This part closes the main circuit of a starter motor by touching two fixed contacts at once. Its datum is the axis of the pin that carries it.
- Fixed contacts: flat copper faces, 14 mm square, centred 14 mm either side of the axis in one plane.
- Current: 500 A for up to 30 s, several times in a row on a bad morning.
- Contact force: 46 N in total, from a spring at the centre.
- Carrier: an insulating bush with a 7.8 mm neck through the part and an 11.4 mm flange against it.
- Chamber: parallel walls 18.8 mm apart, narrowing to 18.6 mm where the contacts close, inside a 47 mm circle. Nothing else stops the part from turning.
- Make 50,000 a year.

Copper strip, 3 mm thick, does this job as a plain flat blank: pierced, blanked and tumbled. The narrowest section is beside the centre hole. With a width of 18 mm and an 8 mm hole it is (18 − 8) × 3 = 30 mm², so 500 A makes 17 A/mm². That warms the copper by about 1.4 K a second, or 42 K in a 30 s start, before any heat flows away.

The 18 mm width also does the guiding. It leaves 0.3 mm a side at the closed position, so the chamber's walls keep the bridge lined up with the contacts and no key is needed. At 41 mm long it covers each contact to within 0.5 mm of its outer edge. The ends narrow to 12 mm. Corners are rounded at 2 mm, and the 5 mm webs beside the hole are thicker than the strip, so the blank punches cleanly.

The part in CadQuery (millimetres):

```python
"""Contact bridge."""

import cadquery as cq

PLAY = 0.2  # on the diameter of moulded and punched pieces
BRIDGE_L, BRIDGE_W, BRIDGE_T, BRIDGE_TIP_W, BRIDGE_WAIST, BRIDGE_R = 41, 18, 3, 12, 22, 2
BUSH_D = 7.8


def bridge_outline():
    end = [(BRIDGE_WAIST / 2, -BRIDGE_W / 2), (BRIDGE_L / 2, -BRIDGE_TIP_W / 2), (BRIDGE_L / 2, BRIDGE_TIP_W / 2), (BRIDGE_WAIST / 2, BRIDGE_W / 2)]
    return end + [(-x, -y) for x, y in end]


bridge = (
    cq.Workplane("XY")
    .polyline(bridge_outline())
    .close()
    .extrude(BRIDGE_T)
    .edges("|Z")
    .fillet(BRIDGE_R)
    .faces(">Z")
    .workplane()
    .hole(BUSH_D + PLAY)
)

result = bridge
```
